- Carries an A4 sheet, short edge first, through three rotary cuts and on to the exit; card up to 0.3 mm.
- Datum: middle of the nip; x across, y along the feed, z up.
- Cuts at x = -90, 0 and 90. Thick blades: 22 mm across, 19 long, axis z = -11, bodies at x -90 to -71, -19 to 0 and 71 to 90. Thin blades on the other side of each cut reach down to z = -1.
- Feed table ends at y = -31.7, z = 0.5. Back wall's inside: y = 61.9.
- Frame plates: inner faces at x = ±128, 2 mm thick. Slots 5.25 x 1.45 at y = -27 and 12, centred on z = -2.1; 3.6 mm holes for M3 at y = -16.5 and 40, z = -9.5.
- Guard floor above: z = 2, within x = ±88 behind y = 16.5.
- Margins, outside x = ±90, must drop to outlets at x = ±100, 26 wide, z = -17.5 to -10, in the back wall.
- Yearly: 4,000.

A card pushed down by the thin blades reaches 1 mm for the blade and 0.3 mm for its own thickness. The top of the bed lies at -1.5 mm, which leaves 0.2 mm.

It is one laser-cut blank of 1.2 mm DC01, bent and zinc plated. Two strips across it end in 5 mm tenons, which place it in the frame plates. Four ears, bent down against the plates, carry M3 clinch nuts.

The thick blades rise through three windows. At the underside of the sheet a blade is 14.4 mm long, and the window is 17 mm. Behind each cut the window narrows to a slanting tail, which lifts a cut corner back on the bed.

For each margin a 13 mm tongue is bent up 25° toward the oncoming strip, outside the guard's floor, so that the strip dives under it. Behind it a 20 mm roof, bent down 25°, leads the strip to its outlet. The rear edge is turned down 5 mm between the outlets.

CAD program (CadQuery, mm):

```python
"""Lower bed. Origin: under the sheet, 2.7 mm below the middle of the nip; the axes run as in the brief."""

import cadquery as cq

SCRAP_X = 100
SCRAP_W = 26
CARD = (90, 54, 0.3)
FIXED_L = 19
SHEET_T = 1.2
PLATE_T = 2
LEFT_X = 34
INNER_X = 290
EAR_L = 11
EAR_W = 11
EAR_HOLE = 5.6
LIP_L = 5
TENON_W = 5
DEFLECTOR_AT, DEFLECTOR_L, DEFLECTOR_W, DEFLECTOR_ANGLE, ROOF_AT, ROOF_L = 31, 13, 17, 25, 39, 20  # lanced from the lower bed
SIGHT = 3  # like the 3.5 between guard and bed, under the 4 mm of ISO 13857
M3_CLINCH = 4.2

CUTS = [(-CARD[0], -1), (0, 1), (CARD[0], 1)]  # cut line, and the side on which its sprung blade lies
BED = (-31, 57.5)  # front and back edge from the nip
EARS = (-16.5, 40)  # places of its ears
TENONS = (-27, 12)  # and of its tenons
SIGHT_FRONT = -23.5  # front end of its slits on the cut lines
SIDES = (-1, 1)
ON_FLOOR = (True, True, False)


def tab(length, width):
    return (
        cq.Workplane("XY")
        .box(length, width, SHEET_T, centered=(False, True, False))
        .edges("|Z and >X")
        .fillet(2)
    )


def flange(at, out, width, face, angle):
    """Bent from the edge at `at` of the web; that edge faces `out` degrees. Its face has X away from the bend and Y along it.
    The inner radius is one thickness."""
    lift = 2 * SHEET_T if angle > 0 else -SHEET_T
    root = (
        cq.Workplane("YZ")
        .moveTo(0, SHEET_T / 2)
        .rect(width, SHEET_T)
        .revolve(abs(angle), (0, lift, 0), (-angle, lift, 0))
    )
    return (
        root.union(face.rotate((0, 0, lift), (0, 1, lift), -angle))
        .rotate((0, 0, 0), (0, 0, 1), out)
        .translate((*at, 0))
    )


# Carries the paper from the table through the nip to the exit; the fixed blades rise through its windows.
front, back = BED
width = INNER_X - LEFT_X - 4 * SHEET_T
lip = 2 * SCRAP_X - SCRAP_W - 6

bed = (
    cq.Workplane("XY")
    .box(width, back - front, SHEET_T, centered=ON_FLOOR)
    .translate((0, (front + back) / 2, 0))
)

# A strip across the frame, whose ends are a pair of tenons.
tenons = (
    cq.Workplane("XY")
    .box(INNER_X - LEFT_X + 2 * PLATE_T - 0.4, TENON_W, SHEET_T, centered=ON_FLOOR)
    .edges("|Z")
    .fillet(0.5)
)
for along in TENONS:
    bed = bed.union(tenons.translate((0, along, 0)))

window = (
    cq.Workplane("XY")
    .polyline([
        (-FIXED_L - 2, -8.5), (SIGHT / 2, -8.5), (SIGHT / 2, 6.5),
        (-1.5, 13.5), (-6, 8.5), (-FIXED_L - 2, 8.5),
    ])  # its tail lifts a cut corner
    .close()
    .extrude(SHEET_T)
    .edges("|Z and <X")
    .fillet(1.5)
    .edges("|Z and >Y")
    .fillet(1)
)
slit = (
    cq.Workplane("XY")
    .center(0, SIGHT_FRONT / 2)
    .slot2D(-SIGHT_FRONT, SIGHT, 90)
    .extrude(SHEET_T)
)
for cut, way in CUTS:
    opening = window if way > 0 else window.mirror("YZ")
    bed = bed.cut(opening.translate((cut, 0, 0))).cut(slit.translate((cut, 0, 0)))

for x in (-SCRAP_X, SCRAP_X):  # a margin dives under its deflector, and slides along the roof behind it to its outlet
    for y, length in (
        (DEFLECTOR_AT - DEFLECTOR_L / 2 - 0.5, DEFLECTOR_L + 5),
        (ROOF_AT + ROOF_L / 2, ROOF_L + 4),
    ):
        scrap_window = (
            cq.Workplane("XY")
            .box(SCRAP_W, length, SHEET_T, centered=ON_FLOOR)
            .edges("|Z")
            .fillet(0.7)
        )
        bed = bed.cut(scrap_window.translate((x, y, 0)))
    for y, out, length, wide, way in (
        (DEFLECTOR_AT, -90, DEFLECTOR_L, DEFLECTOR_W, 1),
        (ROOF_AT, 90, ROOF_L, SCRAP_W - 4, -1),
    ):
        stub = cq.Workplane("XY").box(wide, 4, SHEET_T, centered=ON_FLOOR)
        bed = bed.union(stub.translate((x, y + 2 * way, 0)))
        bed = bed.union(flange((x, y), out, wide, tab(length, wide), way * DEFLECTOR_ANGLE))

bed = bed.union(flange((0, back), 90, lip, tab(LIP_L, lip), -90))

ear = (
    tab(EAR_L, EAR_W)
    .faces(">Z")
    .workplane(origin=(EAR_HOLE, 0, 0))
    .hole(M3_CLINCH)
)
for along in EARS:  # each ear lies on a frame plate and carries a clinch nut
    for side in SIDES:
        bed = bed.union(flange((side * width / 2, along), 90 - 90 * side, EAR_W, ear, -90))

result = bed
```
